Inside a robot's neck a thin deck covers the electronics. It needs a carrier on the two spine tubes. Datum: midway between the tubes, on top of the block that they stand in; x right, y forward, z up.

- Tubes: 22 mm square, centred at y = ±29. Their inner faces are held accurately 36 mm apart; their outer faces vary. Each has a 2.7 mm pilot hole in its left wall at z = 36, for a 3.5 x 9.5 mm tapping screw.
- The carrier is slid down from the tubes' tops and rests on the block. A duct for leads crosses the block's top between the tubes and should be covered.
- Deck: 3 mm sheet, underside at z = 69, fixed by M3 screws from above at (±21, ±29).
- Load: deck and leads, under 0.5 kg.
- Leads come in from the right and pass upward between the tubes, through an opening in the deck.
- 100 a year, indoors.

Two sleeves, 69 mm high with walls of about 3 mm, stand on the block and so set the deck's height without measuring. A web 6 mm thick joins them at the bottom. It covers the duct and leaves the space above free for leads.

Only the tubes' inner faces are accurate, so only those locate the part. Each hole is 22.5 mm across and 22.9 fore and aft, with the extra 0.4 mm on the outer side. A chamfer at the lower end helps it over the tubes. One tapping screw a sleeve, from the left, keeps it down.

At the top, ears reach out to the deck's screws. They are 12 mm wide and 8 thick, with M3 nuts slid in from the side. Gussets of 45 degrees under the ears let the part print upright on its web in PETG; only the roofs of the nut slots need support.

The part in build123d (millimetres):

```python
"""Deck holder. Two sleeves with ears for the deck, joined by a web; it stands on z = 0."""

import functools
import math
from build123d import *

M3_HOLE = 3.4
ST3_5_HOLE = 3.9
NUTS = {3: (5.5, 2.4), 4: (7, 3.2)}  # ISO 4032: across flats, high
NUT_PLAY = 0.2
SLOT_PLAY = 0.4
SLOT_FLARE = 8
LEAD_IN = 0.8
NUT_FLOOR = 3
TUBE = 22
TUBE_Y = 29
TUBE_SCREW_Z = 150
SOCKET = TUBE + 0.5
DECK_Z = 183
DECK_SCREW = (21, TUBE_Y)
TOWER_Z = 114
SLEEVE_WALL, SLEEVE_RELIEF, WEB_T, EAR_W, EAR_H = 3, 0.4, 6, 12, 8
UP = (Align.CENTER, Align.CENTER, Align.MIN)
DOWN = (Align.CENTER, Align.CENTER, Align.MAX)


def mirrored(points, both=True):
    """The points with their mirror images left and right, and if both, front and rear too."""
    return sorted({(i * x, j * y) for x, y in points for i in (1, -1) for j in ((1, -1) if both else (1,))})


@functools.cache
def nut_slot(size, length):
    """A slot into which a nut slides from +x to be glued, with its floor at z = 0; it widens toward its mouth."""
    flats, height = NUTS[size][0] + NUT_PLAY, NUTS[size][1] + SLOT_PLAY
    with BuildPart() as slot:
        with BuildSketch():
            RegularPolygon(flats / 2, 6, major_radius=False)
            throat = flats / 2
            mouth = throat + (length - throat) * math.tan(math.radians(SLOT_FLARE))
            Polygon((0, -throat), (throat, -throat), (length, -mouth), (length, mouth), (throat, throat), (0, throat), align=None)
        extrude(amount=height)
    return slot.part


height, sleeve, ear_x = DECK_Z - TOWER_Z, SOCKET + 2 * SLEEVE_WALL, DECK_SCREW[0] + EAR_W / 2
with BuildPart() as holder:
    Box(sleeve, 2 * TUBE_Y, WEB_T, align=UP)
    with BuildSketch():
        with Locations((0, TUBE_Y), (0, -TUBE_Y)):
            RectangleRounded(sleeve, sleeve, 2)
    extrude(amount=height)
    with BuildSketch(Plane.XZ.offset(TUBE_Y), Plane.XZ.offset(-TUBE_Y)):  # ears, on gussets of 45 degrees
        Polygon((-ear_x, height), (-ear_x, height - EAR_H), (0, height - EAR_H - ear_x), (ear_x, height - EAR_H), (ear_x, height), align=None)
    extrude(amount=EAR_W / 2, both=True)
    with Locations(*mirrored([(0, TUBE_Y + SLEEVE_RELIEF / 2)])):  # the tubes' inner walls locate it, and their outer walls stand free
        Box(SOCKET, SOCKET + SLEEVE_RELIEF, height, align=UP, mode=Mode.SUBTRACT)
    chamfer(holder.edges(Select.LAST).group_by(Axis.Z)[0], LEAD_IN)
    with BuildSketch(Plane.YZ):
        with Locations(*mirrored([(TUBE_Y, TUBE_SCREW_Z - TOWER_Z)], both=False)):
            Circle(ST3_5_HOLE / 2)
    extrude(amount=-sleeve, mode=Mode.SUBTRACT)
    for x, y in mirrored([DECK_SCREW]):
        with Locations(Location((x, y, height), 0 if x > 0 else 180)):
            Cylinder(M3_HOLE / 2, EAR_H + 1, align=DOWN, mode=Mode.SUBTRACT)
            with Locations((0, 0, -NUT_FLOOR - NUTS[3][1] - SLOT_PLAY)):
                add(nut_slot(3, EAR_W), mode=Mode.SUBTRACT)

result = holder.part
```
